Two of these pieces, the second turned half round about z, close at y = 0 round a contactor's sliding carrier and contain the arcs of three 400 V poles. Millimetres; z runs forward from the contactor's back.
- Carrier: necks 6 x 3.2 at x = 0 and ±14.3; columns 8.8 wide and 7.5 thick between z = 58.6 and 67.8; a head 18.2 wide and 7.5 thick from z = 78.8 forward; end pegs 4.2 wide, from x = ±20.1 outward and up to z = 55.1. It moves 4.2 back and stops forward at z = 52.5.
- Power strips, 1.2 thick: a 6 wide tongue on z = 54, and a 7.2 wide shank on z = 59, starting 20 from the joint, with a gas port of 3.3 diameter 23 from the joint.
- Auxiliary strips, 4.2 x 1: at x = −5.35 on z = 75.3, and at x = 5.35 on z = 85.6. Their control terminals, and the coil's at x = 16.05, lie on z = 75.3, centred 19.6 from the joint.
- The magnet's front, z = 41.5, pushes forward with 50 N.
- A power block with a 41.8 x 49 opening, 42.6 wide over its middle 8, closes over the casing from the front, and holds it back against that push by the power strips. Its barriers, 4.4 wide at x = ±7.15, reach back to z = 54.2, and beyond 28.5 from the joint to z = 50.2; hooks 4.2 wide run on from there.
- A front cover with 8 wide side windows, their rear edge at z = 81.7 and the wall's inside at x = ±20.6, snaps on.
- Arc gas must escape.
- 2,000,000 a year.

Parting the casing through the carrier's middle lets it close round necks that could never be threaded through. Because the second half is the first one turned, one tool serves both. For that, each half has auxiliary slots at both heights on both sides.

I mould it in PBT-GF30 V0. Each pole gets a chamber 10 to 11 mm wide and 14 mm deep, from z = 54 to 69, with two 4 x 1 mm gas slots in its end wall. Between poles, a 1.1 mm tongue laps 4 mm into the other half, so an arc finds no straight joint.

Two ribs, 2 mm thick, stand on the magnet and take half of the 50 N. An arm 1.2 mm thick snaps 0.6 mm behind a rib of the other half. Over 9.5 mm that strains it 1.5 × 1.2 × 0.6 / 9.5² = 1.2 %. Side hooks reach 0.6 mm into the cover's windows, with a sloped face to take up tolerances.

CAD program (CadQuery, mm):

```python
"""Casing half. Two of these close round the carrier, and hold the fixed contacts.
Arc gas leaves through the end wall's slots, the port in the power contact and the channel behind it."""

import math
import cadquery as cq

WALL, DRAFT, PLAY, SEAT_PLAY = 1.5, 0.5, 0.2, 0.1
GAP, WIPE = 3, 1.2  # contact gap and overtravel
TUB_Y = 30.2
TUB_Z = 48.5
POWER_Z = 70.5
POWER_CELL_Z = 66.5
INNER_X, OPENING_Y = 20.9, 24.5
POLE_PITCH = 14.3
POWER_SCREW_Y = 30.6
POLES = (-POLE_PITCH, 0, POLE_PITCH)
BARRIERS, BARRIER_W, BARRIER_Z = (-POLE_PITCH / 2, POLE_PITCH / 2), 4.4, 50.2
NOTCH_Y = 2.5
NOTCH_Z = 55.5
NOSE_Z = 93.5
AUX_PITCH = 10.7
AUX_SCREW_Y = 19.6
NC_X, COIL_X = [k * AUX_PITCH for k in (0.5, 1.5)]
CATCH_BACK, CATCH_X, CATCH_Y, CATCH_Z = 19.45, 20.5, 4, (81.7, 86.7)
FLOOR_Z, DECK_Z, ARC_VENTS, STEP_X, LEDGE = (52.5, 54), 69, (62, 65), 19.3, (2.3, 3.7)
CHAMBERS = ((-18.9, -8.8), (-5.5, 5.5), (8.8, 18.9))
ARC_WALL, AUX_WALL, SKIRT_Y = (14, 15.5), (10.1, 11.2), (26.7, 28.3)
LAP_T, LAP_Y = 1.1, 4
CLASP_X, CLASP_Y, CLASP_Z, CLASP_BARB = (10.9, 13.9), 9.5, (77, 78.2), 0.6
CARRIER_Y = 3.75
NECK = (6, 3.2)
HEAD_X = 9.1
LINK_BAY = (12, 19.5)
DRIVE_X = (20.1, 21.1)
POWER_T = 1.2
POWER_SEAT = 59
POWER_TONGUE = 6
POWER_TIP = (4, 0.8)
SHANK_W = 7.2
SHANK_Y = 20
AUX_T = 1
AUX_SEAT = 75.3
AUX_TONGUE = 4.2
AUX_TIP = (3, 0.5)
AUX_SILL = AUX_SEAT + AUX_T + 2 * AUX_TIP[1] + GAP
AUX_LINTEL = AUX_SILL + 5.5
NC_FACE = AUX_LINTEL - WIPE
NC_SEAT = NC_FACE + 2 * AUX_TIP[1]
AUX_ROOF = NC_SEAT + AUX_T + SEAT_PLAY
CELL_REACH = 4
FLAT_L = 7.4
YOKE_Z = 41.5
UP = 1
DOWN = -1


def about(width, middle=0):
    return middle - width / 2, middle + width / 2


def both(half):
    return -half, half


def side(sign, span):
    return sorted(sign * v for v in span)


def box(x, y, z):
    """A block between three spans, too shallow to need draft."""
    return cq.Workplane(origin=(x[0], y[0], z[0])).box(x[1] - x[0], y[1] - y[0], z[1] - z[0], centered=False)


def boss(x, y, z, pull, draft=DRAFT):
    """A block drafted for steel that leaves along pull, up or down y; the spans hold at its root."""
    width, depth, across = (span[1] - span[0] for span in (x, y, z))
    middle = tuple(sum(span) / 2 for span in (x, y, z))
    lean = depth * math.tan(math.radians(draft))
    plane = cq.Plane(middle, (1, 0, 0), (0, 0, pull))
    return cq.Workplane(plane).wedge(width, depth, across, lean, lean, width - lean, across - lean)


def pocket(x, y, z, pull):
    """A drafted hollow that opens along pull; the spans hold at its floor."""
    return boss(x, y, z, pull, -DRAFT)


step, edge, shelf = OPENING_Y - PLAY, POWER_SCREW_Y + FLAT_L / 2, TUB_Z + PLAY
fin, aux_stop = POWER_SCREW_Y - CELL_REACH - PLAY, AUX_SCREW_Y - FLAT_L / 2 - SEAT_PLAY

casing = (
    boss(both(INNER_X - 0.1), (0, ARC_WALL[1]), (YOKE_Z, POWER_Z), UP)
    .union(boss(both(STEP_X), (ARC_WALL[1], step), (YOKE_Z, POWER_Z - PLAY), UP))
    .union(boss(both(STEP_X - PLAY), (step, fin), (YOKE_Z, POWER_CELL_Z - 0.4), UP))
    .union(boss(both(STEP_X - 0.3), (fin, edge), (YOKE_Z + 0.1, POWER_SEAT), UP))
    .union(boss(both(AUX_PITCH), (0, AUX_WALL[1]), (DECK_Z, AUX_ROOF + WALL), UP))
    .cut(pocket(both(25), (0, SKIRT_Y[0]), (30, FLOOR_Z[0] - PLAY), DOWN))
    .cut(pocket(both(25), (SKIRT_Y[1], edge), (30, shelf), UP))
)

for x in BARRIERS:  # feet that the magnet bears on; grooves for the power block's barriers and hooks
    casing = (
        casing.union(boss(about(2, x), (20, SKIRT_Y[0]), (YOKE_Z - 0.04, FLOOR_Z[0] + 0.5), DOWN))
        .cut(pocket(about(BARRIER_W + 0.3, x), (ARC_WALL[1], edge), (FLOOR_Z[1], DECK_Z - PLAY), UP))
        .cut(pocket(about(BARRIER_W + 0.3, x), (SKIRT_Y[1], edge), (BARRIER_Z - 0.3, POWER_SEAT), UP))
        .cut(pocket(about(BARRIER_W + 0.5, x), (TUB_Y + 0.5, edge), (TUB_Z, POWER_SEAT), UP))
    )

for x, chamber in zip(POLES, CHAMBERS):
    neck_top = POWER_SEAT if x else POWER_Z + 1
    casing = (
        casing.cut(pocket(chamber, (0, ARC_WALL[0]), (FLOOR_Z[1], DECK_Z), DOWN))
        .cut(pocket(about(NECK[0] + 2 * PLAY, x), (0, NECK[1] / 2 + PLAY), (TUB_Z, neck_top), DOWN))
        .cut(pocket(about(POWER_TONGUE + PLAY, x), (ARC_WALL[1], edge), (FLOOR_Z[1], DECK_Z - PLAY), UP))
        .cut(pocket(about(POWER_TONGUE + PLAY, x), (SKIRT_Y[1], edge), (BARRIER_Z, POWER_SEAT), UP))
        # grooves hold the shank
        .cut(pocket(about(SHANK_W + SEAT_PLAY, x), (SHANK_Y - SEAT_PLAY, fin), (POWER_SEAT, POWER_SEAT + POWER_T), UP))
        .cut(pocket(about(SHANK_W + PLAY, x), (step, fin), (POWER_SEAT + 0.5, POWER_CELL_Z), UP))
        .cut(box(about(POWER_TONGUE + PLAY, x), ARC_WALL, (FLOOR_Z[1], FLOOR_Z[1] + POWER_T + SEAT_PLAY)))
        .cut(box(about(POWER_TIP[0] + PLAY, x), ARC_WALL, (FLOOR_Z[1], FLOOR_Z[1] + POWER_T + POWER_TIP[1] + PLAY)))
    )
    for z in ARC_VENTS:
        casing = casing.cut(box(about(4, x), ARC_WALL, about(1, z)))

# between the poles, a tongue of each half lies in a groove of the other
casing = (
    casing.union(boss(about(LAP_T, BARRIERS[1]), (-LAP_Y, 0), (FLOOR_Z[1] - 0.4, DECK_Z + 0.4), DOWN))
    .cut(pocket(about(LAP_T + SEAT_PLAY, BARRIERS[0]), (0, LAP_Y + PLAY), (FLOOR_Z[1] - 0.45, DECK_Z + 0.45), DOWN))
    .cut(pocket(both(HEAD_X + PLAY), (0, CARRIER_Y + PLAY), (POWER_Z, NOSE_Z), DOWN))
)

for s in (1, -1):
    casing = casing.cut(pocket(side(s, (DRIVE_X[0] - 0.3, 25)), (0, NOTCH_Y), (TUB_Z, NOTCH_Z), DOWN))
    casing = casing.cut(pocket(side(s, (0.8, HEAD_X + PLAY)), (0, AUX_WALL[0]), (POWER_Z, AUX_ROOF), DOWN))
    for z, tip in ((AUX_SEAT, AUX_TIP[1] + PLAY), (NC_SEAT, -AUX_TIP[1] - PLAY)):  # a slot for the strip, a notch for its tip
        casing = casing.cut(box(about(AUX_TONGUE + SEAT_PLAY, s * NC_X), AUX_WALL, about(AUX_T + SEAT_PLAY, z + AUX_T / 2)))
        casing = casing.cut(box(about(AUX_TIP[0] + PLAY, s * NC_X), AUX_WALL, (z + tip, z + tip + AUX_T)))
    casing = casing.cut(pocket(side(s, LINK_BAY), (0, ARC_WALL[1]), (POWER_Z - PLAY, AUX_SEAT), DOWN))

    for t in (1, -1):  # ledges under the control terminals
        span, end = [t * x for x in LEDGE], AUX_SCREW_Y + FLAT_L / 2
        nc_span = side(s, [NC_X + x for x in span])
        coil_span = side(s, [min(COIL_X + x, CATCH_BACK) for x in span])
        casing = (
            casing.union(boss(nc_span, (AUX_WALL[1], end), (DECK_Z + 0.5, AUX_SEAT), UP))
            .union(boss(nc_span, (AUX_WALL[1], aux_stop), (DECK_Z + 0.5, AUX_SEAT + AUX_T - PLAY), UP))
            .union(boss(coil_span, (ARC_WALL[1], end), (DECK_Z + 0.5, AUX_SEAT - SEAT_PLAY), UP))
        )

    # hook for the front cover; its sloped face takes up the tolerances
    x, z = CATCH_X, CATCH_Z[0] + SEAT_PLAY
    hook = [(CATCH_BACK, DECK_Z + 0.5), (x, DECK_Z + 0.5), (x, z), (x + 0.7, z + PLAY), (x + 0.7, z + 0.8), (x - 0.3, z + 3), (CATCH_BACK, z + 3)]
    depth = CATCH_Y - PLAY
    root = cq.Wire.makePolygon([cq.Vector(s * u, 0, v) for u, v in hook][::s], close=True)
    top = root.offset2D(-depth * math.tan(math.radians(DRAFT)), "intersection")[0].translate(cq.Vector(0, depth, 0))
    casing = casing.union(cq.Workplane(obj=cq.Solid.makeLoft([root, top])))

low, high = CLASP_Z  # an arm of each half snaps behind a rib of the other
barb = (
    cq.Workplane("YZ", origin=(sum(CLASP_X) / 2, 0, 0))
    .polyline([(-CLASP_Y, high - 0.3), (-CLASP_Y, high + CLASP_BARB), (-CLASP_Y - 0.6, high + CLASP_BARB), (-CLASP_Y - 2, high - 0.3)])
    .close()
    .extrude(2.6 / 2, both=True)
)
casing = (
    casing.union(boss((HEAD_X + 1, CLASP_X[1]), (0, 6), (low, high), UP))
    .union(boss(CLASP_X, (-CLASP_Y - 2, 0), (low, high), DOWN))
    .union(barb)
    .union(boss((-CLASP_X[1], -HEAD_X - 1), (0, CLASP_Y - 0.05), (high, high + WALL), UP))
)

result = casing
```
